An encoder rides on its own bearings on a motor shaft and follows every wobble of it. Its body must be kept from turning, yet be free to move slightly endways and tilt as the shaft runs out and grows with heat. Two M3 screws in the encoder sit 20 mm above and below the axis; two fixed M3 bosses sit 30 mm to its left and right, in the same plane. A Ø14 hub turns in the middle. Fitters need to trim the encoder's angle by 8° each way. The product is built 20,000 times a year.

Stiff in its own plane and soft across it: that is a flat spring. I stamp it from 0.3 mm stainless spring strip, type 301, which needs no plating.

The shape is a 41.5 mm square frame with legs 1.5 mm wide, braced along its diagonals. Out of plane the thin legs bend and twist; in plane the braces stop the frame from shearing, so the encoder can't turn. The encoder's screws go through round pads in the upper and lower legs. Arms to left and right end in curved slots at 30 mm radius, long enough for the 8° of trim each way. A Ø17 hole clears the turning hub by 1.5 mm. The corners are rounded so that cracks have no sharp start, and the narrowest leg is five thicknesses wide, which blanks cleanly.

The model, in CadQuery:

```python
"""Encoder tether. A braced square frame: its thin legs give to run-out and growth but not to turning, and its slots trim the encoder's zero."""

import math

import cadquery as cq

ENCODER_FEET = 20
TETHER_T, TETHER_X, TETHER_PAD, TETHER_HOLE, ZERO_ANGLE = 0.3, 30, 7, 3.4, 8
TETHER_LEG, TETHER_NECK, TETHER_BRACE, TETHER_MIDDLE, TETHER_ID = 1.5, 5, 3, 12, 17
TETHER_FEET = [(0, ENCODER_FEET), (0, -ENCODER_FEET)]


def swings(width):
    """The two arc slots of this width, one on each side."""
    a = math.radians(ZERO_ANGLE)
    c, s = math.cos(a), math.sin(a)
    inner, outer = TETHER_X - width / 2, TETHER_X + width / 2
    tip = (TETHER_X * c - width / 2 * s, TETHER_X * s + width / 2 * c)
    return (
        cq.Workplane("XY")
        .moveTo(inner * c, -inner * s)
        .threePointArc((inner, 0), (inner * c, inner * s))
        .threePointArc(tip, (outer * c, outer * s))
        .threePointArc((outer, 0), (outer * c, -outer * s))
        .threePointArc((tip[0], -tip[1]), (inner * c, -inner * s))
        .close()
        .extrude(TETHER_T)
        .mirror("YZ", union=True)
    )


side, leg = 2 * ENCODER_FEET + TETHER_LEG, ENCODER_FEET - TETHER_LEG / 2
window = (
    cq.Workplane("XY")
    .polyline([(x, way * (x - TETHER_BRACE)) for x, way in ((TETHER_MIDDLE, -1), (leg, -1), (leg, 1), (TETHER_MIDDLE, 1))])
    .close()
    .extrude(TETHER_T)
    .edges("|Z")
    .fillet(0.8)
)

tether = cq.Workplane("XY").rect(side, side).extrude(TETHER_T).edges("|Z").fillet(2)
tether = tether.union(cq.Workplane("XY").rect(2 * TETHER_X, TETHER_NECK).extrude(TETHER_T))
for angle in (0, 90, 180, 270):
    tether = tether.cut(window.rotate((0, 0, 0), (0, 0, 1), angle))

tether = (
    tether.union(cq.Workplane("XY").pushPoints(TETHER_FEET).circle(TETHER_PAD / 2).extrude(TETHER_T))
    .union(swings(TETHER_PAD))
    .edges("|Z")
    .filter(lambda e: 1 < min(abs(e.Center().x), abs(e.Center().y)) < TETHER_PAD / 2)
    .fillet(0.8)
)

tether = (
    tether.cut(swings(TETHER_HOLE))
    .faces(">Z")
    .workplane(origin=(0, 0, 0))
    .pushPoints(TETHER_FEET)
    .hole(TETHER_HOLE)
    .faces(">Z")
    .workplane(origin=(0, 0, 0))
    .hole(TETHER_ID)
)

result = tether
```
